Three 5 mm sensor leads and one 7 mm cable run along the tail of a rail car and need a support between two cross beams.

Take the beams' mid-height as datum. Their facing sides are 440 mm apart and reach 40 mm above and below it. Each side has two M5 threads at mid-height, 25 mm either side of the run's centre line. The 7 mm cable comes in over both beams' tops and the leads go out over one, so they should lie at least 20 mm above those. Deck beams begin 55 mm to one side, 135 mm up; below them there is ample room. On the other side the leads rise from below, 60 to 120 mm from the centre line and close to the tail's beam, and they turn off to that side again at the other beam.

The cables weigh little, but the car shakes and stops hard, so they must be tied down and must not chafe. Dry indoor air. One per car, 60 a year.

The load is a few cables, so thin sheet will do: 1.5 mm galvanised steel, cut and folded, which needs no paint.

The floor's underside lies 65 mm above the datum, 25 mm over the beams' tops. At each end a tab 91 mm wide folds down to the beam's side and takes two M5 screws in 5.5 mm holes. The tray is 440 mm long, without play, and the tabs are thin enough to spring into the gap from above.

Between the ends the sheet is 100 mm wide, with walls 25 mm high along 350 mm. They stiffen the floor and keep the cables in. The walls stop 45 mm short of each end, which leaves the tabs free to fold and the cables free to turn off. Nine slots, 25 × 6 mm in three rows, hold cable ties.

The leads cross the tray's side near the tail and again near the other beam, and a bare cut edge would chafe them at both places when the car shakes. All edges and slots are therefore deburred, and edge trim for 1.5 mm sheet is pushed onto the first and last 100 mm of that side: along the wall's top, down its end and along the floor. This takes about 250 mm of trim for each tray, which must be fitted with its trimmed side toward the leads.

CAD program (OpenSCAD, mm):

```openscad
// Rear tray. Its origin lies in the middle of the floor's underside, 65 above the beams' mid-height; y runs from beam to beam.

$fn = 96;
eps = 0.01;

SIDES = [1, -1];  // the tray's two ends, along y
CLEAR = 5.5;  // clearance holes, M5
CAR_LENGTH = 1840;
FRAME_Z = 175;
BEAM = [80, 80, 6, 9];
BEAM_Z = FRAME_Z + BEAM[1] / 2;
MEMBER = [80, 120, 5, 8];
MIDDLE_Y = 1260;
TRAY_W = 100;
TRAY_Z = 280;
TRAY_WALL = 25;
TRAY_SCREWS = [-25, 25];
COVER_T = 1.5;

REAR_BAY = [MIDDLE_Y + MEMBER[1] / 2, CAR_LENGTH - BEAM[0]];

// A rectangle standing on y = 0, its two lower corners rounded.
module round_bottom(width, height, r) {
    hull() {
        for (s = SIDES)
            translate([s * (width / 2 - r), r]) circle(r);
        translate([-width / 2, height - 1]) square([width, 1]);
    }
}

// A bent sheet's section: a channel open towards +y, r is the inside radius.
module folded(width, height, t, r) {
    difference() {
        round_bottom(width, height, r + t);
        translate([0, t]) round_bottom(width - 2 * t, height - t + eps, r);
    }
}

// A slot along y, cut up through a sheet that lies on z = 0.
module slot(length, width, t) {
    translate([0, 0, -eps])
        linear_extrude(t + 2 * eps)
            hull()
                for (s = SIDES)
                    translate([0, s * (length - width) / 2]) circle(d = width);
}

module tray_across(bay) {
    t = COVER_T;
    half = (bay[1] - bay[0]) / 2;
    drop = BEAM_Z - TRAY_Z;
    ties = floor((half - 65) / 100);

    difference() {
        union() {
            // floor with the end flanges, bent down
            rotate([90, 0, 90])
                linear_extrude(TRAY_W - 6 * t, center = true)
                    translate([0, t])
                        mirror([0, 1])
                            folded(2 * half, t - drop + 14, t, t);
            // floor with the side walls, bent up
            rotate([90, 0, 0])
                linear_extrude(2 * (half - 45), center = true)
                    folded(TRAY_W, TRAY_WALL, t, t);
        }
        for (s = SIDES, x = TRAY_SCREWS)
            translate([x, s * (half - t / 2), drop])
                rotate([90, 0, 0])
                    cylinder(d = CLEAR, h = t + 2 * eps, center = true);
        for (x = [-22, 0, 22], k = [-ties : ties])
            translate([x, 100 * k, 0]) slot(25, 6, t);  // for cable ties
    }
}

// All edges and slots are deburred; edge trim, not drawn, covers the first and last 100 of the +x side, where the leads cross
tray_across(REAR_BAY);
```
